This piece steers a rescue craft by turning its water jet. Datum: the upright pivot axis where it crosses the jet's axis; x aft, y to starboard, z up.

- Swing: 30 degrees each way.
- Jet: leaves a 36 mm throat 21 mm ahead of the pivot at about 12 m/s, with some 150 N of thrust. All of it must be caught at full helm.
- The housing has a round socket of 28 mm radius about the pivot.
- Pivots: two 4 mm shoulder screws with M3 threads 5 mm long, in bushes whose faces stand at z ±27.
- Push rod: its ball joint, 8 mm high and centred on z 0, is held by an M3 screw at x 12, y 56. It pushes with up to 140 N.
- The arm to it passes a slot from z -11 to -3.
- River and sea water; 150 a year.

Ball, cone, oval mouth and arm in one piece would need a costly mould for 150 a year, so it is printed in PA12 powder.

Outside it is a ball of 27.5 mm radius, 0.5 mm clear of the socket, running out into a cone that ends 30 mm behind the pivot. The mouth is 50 mm wide and 41 high. At 30 degrees its nearer edge stands 25 × cos 30° - 7 × sin 30° = 18.2 mm off the axis, just outside the jet's 18. A round 41 mm mouth would miss 4 mm of it. The outlet is 40 mm and round.

Flats at z ±26.7 run 0.3 mm from the bushes, and leave 6.3 mm of wall for M3 inserts. The arm is 14 mm wide and 6 thick, with 1 mm of play in its slot. At its root 140 N × 31 mm / 196 mm³ is 22 MPa.

The part in CadQuery (millimetres):

```python
"""Nozzle. A ball about the pivot, which runs out into a cone."""

import math
import cadquery as cq

INSERT_L = 6
BALL_R = 27.5
NOZZLE_MOUTH, NOZZLE_L, NOZZLE_TAPER, NOZZLE_BORE, NOZZLE_FLAT = 7, 30, 10, 40, 26.7
TILLER_PIN, TILLER_W, TILLER_T = (12, 56), 14, INSERT_L
EYE_BALL_W = 8


def sin(degrees):
    return math.sin(math.radians(degrees))


def cos(degrees):
    return math.cos(math.radians(degrees))


def tan(degrees):
    return math.tan(math.radians(degrees))


def polar(length, degrees):
    return length * cos(degrees), length * sin(degrees)


mouth, touch = (-NOZZLE_MOUTH, math.sqrt(BALL_R**2 - NOZZLE_MOUTH**2)), polar(BALL_R, 90 - NOZZLE_TAPER)
nozzle = (
    cq.Workplane("XY")
    .moveTo(*mouth)
    .threePointArc((0, BALL_R), touch)
    .lineTo(NOZZLE_L, touch[1] - (NOZZLE_L - touch[0]) * tan(NOZZLE_TAPER))
    .lineTo(NOZZLE_L, 0)
    .lineTo(-NOZZLE_MOUTH, 0)
    .close()
    .revolve(360, (0, 0, 0), (1, 0, 0))
    .edges(">X")
    .fillet(1)
    .intersect(cq.Workplane("XY").box(4 * BALL_R, 4 * BALL_R, 2 * NOZZLE_FLAT))
)
tiller = (
    cq.Workplane("XY", origin=(0, 0, -EYE_BALL_W / 2))
    .center(TILLER_PIN[0], TILLER_PIN[1] / 2 + 9)
    .slot2D(TILLER_PIN[1] - 18 + TILLER_W, TILLER_W, 90)
    .extrude(-TILLER_T)
)
bore = (
    cq.Workplane("YZ", origin=(-NOZZLE_MOUTH - 0.1, 0, 0))  # the mouth is wide, to catch the jet at full helm
    .ellipse(BALL_R - 2.5, NOZZLE_BORE / 2 + 0.5)
    .workplane(offset=NOZZLE_MOUTH + NOZZLE_L + 0.2)
    .ellipse(NOZZLE_BORE / 2 + 0.01, NOZZLE_BORE / 2)
    .loft()
)
pins = cq.Workplane("XY").pushPoints([(0, 0), TILLER_PIN]).circle(2).extrude(1.5 * BALL_R, both=True)

result = nozzle.union(tiller).cut(bore).cut(pins)
```
